Between the force sensor on a robot's wrist and the quick changer that holds its tools, the bolt patterns do not match, and a piece is needed to join them, 75 a year. On a common axis, the sensor is 80 mm across with four M5 threads, 10 mm deep, on a 66 mm circle; the changer is 72 mm across with four M6 × 20 screws on a 50 mm circle, turned 45° from the others, which reach 10 mm beyond its face; each has a 31.5 mm pilot standing 3 mm out. The joint carries a 12 kg load and up to 30 N m, must add little length to the wrist, and is splashed with compound.

Both neighbours centre on the same pilot size, so one 31.5 mm bore right through serves both and keeps them in line. That makes the piece a ring, turned from 6061 and then drilled.

The M5 screws go in first, from the tool side. Their heads sink into counterbores 6 mm deep, because the changer's face partly covers them and must lie flat. With 14 mm of thickness, 8 mm stays under the heads and M5 × 16 screws reach 8 mm into the sensor. The M6 holes are tapped through, which takes the changer's 10 mm of screw with room to spare.

An outside diameter of 86 mm leaves 5 mm of metal beyond the counterbores. Taking 30 N m across the 66 mm circle puts about 455 N on one M5, so the thickness follows the screws, not the load. The ring weighs about 0.2 kg and is anodised, pilot and threads masked.

CAD program (CadQuery, mm):

```python
"""Tool adapter."""

import cadquery as cq

TOOL_PCD = 50
TOOL_RECESS = 31.5
SENSOR_PCD = 66
ADAPTER_D = 86
ADAPTER_H = 14
CLEARANCE = {3: 3.4, 4: 4.5, 5: 5.5, 6: 6.6, 8: 9, 10: 11}
COUNTERBORE = {3: 6, 4: 8, 5: 10, 6: 11, 8: 13.5, 10: 18}

adapter = (
    cq.Workplane("XY")
    .circle(ADAPTER_D / 2)
    .circle(TOOL_RECESS / 2)
    .extrude(ADAPTER_H)
    .faces("<Z or >Z")
    .edges(cq.selectors.RadiusNthSelector(-1))
    .chamfer(1)
    .faces("<Z or >Z")
    .edges(cq.selectors.RadiusNthSelector(0))
    .chamfer(0.5)
)

adapter = (
    adapter.faces(">Z")
    .workplane(origin=(0, 0, ADAPTER_H))
    .polarArray(SENSOR_PCD / 2, 0, 360, 4)
    .cboreHole(CLEARANCE[5], COUNTERBORE[5], 6)
    .faces(">Z")
    .workplane(origin=(0, 0, ADAPTER_H))
    .polarArray(TOOL_PCD / 2, 45, 360, 4)
    .hole(6)
)

result = adapter
```
